- Closes the top of a breaker's steel tank and carries six bushings, each with a conductor at 630 A, 50 Hz.
- Datum: x from the centre line, y rearward from the front row of bushings.
- Bushings at x 0 and ±120.6, y 0 and 165. The 70 mm body passes upward; a 92 mm square flange stays below, with M6 threads at ±36 mm.
- Tank rim: x ±212, y −151 to 275, with a cork gasket. M6 at x ±200, y −134, 13 and 260, and at x 0, y −134 and 260.
- Inspection hatch on top: 360 × 72 mm on a rubber seal, centred at y −83; M6 at x ±42, ±95 and ±171, y −110 and −56, in nuts welded under the lid.
- A 25.4 mm copper earth pad passes at (−190, 94); an M10 screw, also in a nut welded under the lid, holds the earth block at (−152, 78).
- The fixed contacts push down with up to 1 kN in all.
- Indoors, up to 40 °C. 150 a year.

Each bushing hole is a closed ring round one phase. In magnetic steel, 630 A would drive an alternating flux round that ring and heat it. The lid is therefore stainless 304, which is practically non-magnetic and needs no paint.

It is one flat plate, 422 × 421 × 4.76 mm, laser-cut with all its holes, so the bushings' pitch comes from a single cut. The 71 mm holes leave 0.5 mm round each body, and the 6.6 mm screw holes let the bushings be set by 0.3 mm each way before their screws are tightened.

The contacts' push bends the plate between the tank's sides. With 333 N a phase, the moment on the centre line is 60 N m. Bushing holes, hatch opening and screw holes leave 230 mm of width there: 230 × 4.76²/6 = 868 mm³, so about 70 MPa.

The hatch opening is 320 × 36 mm and leaves a seat of at least 18 mm for the seal. The earth pad passes through a 26 mm hole, so that it bears on its own joint and not on the lid.

CAD program (OpenSCAD, mm):

```openscad
// Lid. Austenitic, so that no magnetic ring closes round a phase.
// Here y = 0 lies 287 mm in front of the front row of bushings; z = 0 is the underside.

$fn = 96;

T5 = 4.76;
BAR25 = 25.4;
SLIP = 0.2;  // onto a hole that a bar slides through or is welded into
CLEAR_M6 = 6.6;  // holes for screws, ISO 273 medium
CLEAR_M10 = 11;
SEAM_X = 200;  // the screws in the lips
LID_X = 211;
LID_Y = [138, 559];
LID_SCREW_YS = [153, 300, 547];
LID_SCREWS = concat(
    grid(both(SEAM_X), LID_SCREW_YS),
    grid([0], [LID_SCREW_YS[0], LID_SCREW_YS[2]])
);
HATCH_SCREWS = grid([-171, -95, -42, 42, 95, 171], [177, 231]);
HATCH_OPENING = [-160, 160, 186, 222];
EARTH_PIN = [-233, 402];
EARTH_BLOCK_TURN = -22.5;
EARTH_HOLES = grid([48, 89], [-3]);  // along the block, from the pin
PHASES = [-120.6, 0, 120.6];
FRONT_ROW = 287;
ROW_PITCH = 165;
BUSHINGS = grid(PHASES, [FRONT_ROW, FRONT_ROW + ROW_PITCH]);
BUSHING_D = 70;
BUSHING_SCREWS = grid(both(36), both(36));

function grid(xs, ys) = [for (x = xs, y = ys) [x, y]];

function both(half) = [-half, half];

module rect(x0, x1, y0, y1, radius) {
    offset(r = radius) offset(delta = -radius)
        translate([x0, y0]) square([x1 - x0, y1 - y0]);
}

module holes(places, d) {
    for (p = places) translate(p) circle(d = d);
}

linear_extrude(height = T5)
difference() {
    rect(-LID_X, LID_X, LID_Y[0], LID_Y[1], 4);

    holes(BUSHINGS, BUSHING_D + 1);
    holes(LID_SCREWS, CLEAR_M6);
    for (p = BUSHINGS) translate(p) holes(BUSHING_SCREWS, CLEAR_M6);

    rect(HATCH_OPENING[0], HATCH_OPENING[1], HATCH_OPENING[2], HATCH_OPENING[3], 8);
    holes(HATCH_SCREWS, CLEAR_M6);

    translate(EARTH_PIN) rotate(EARTH_BLOCK_TURN) {
        holes([EARTH_HOLES[0]], BAR25 + 3 * SLIP);
        holes([EARTH_HOLES[1]], CLEAR_M10);
    }
}
```
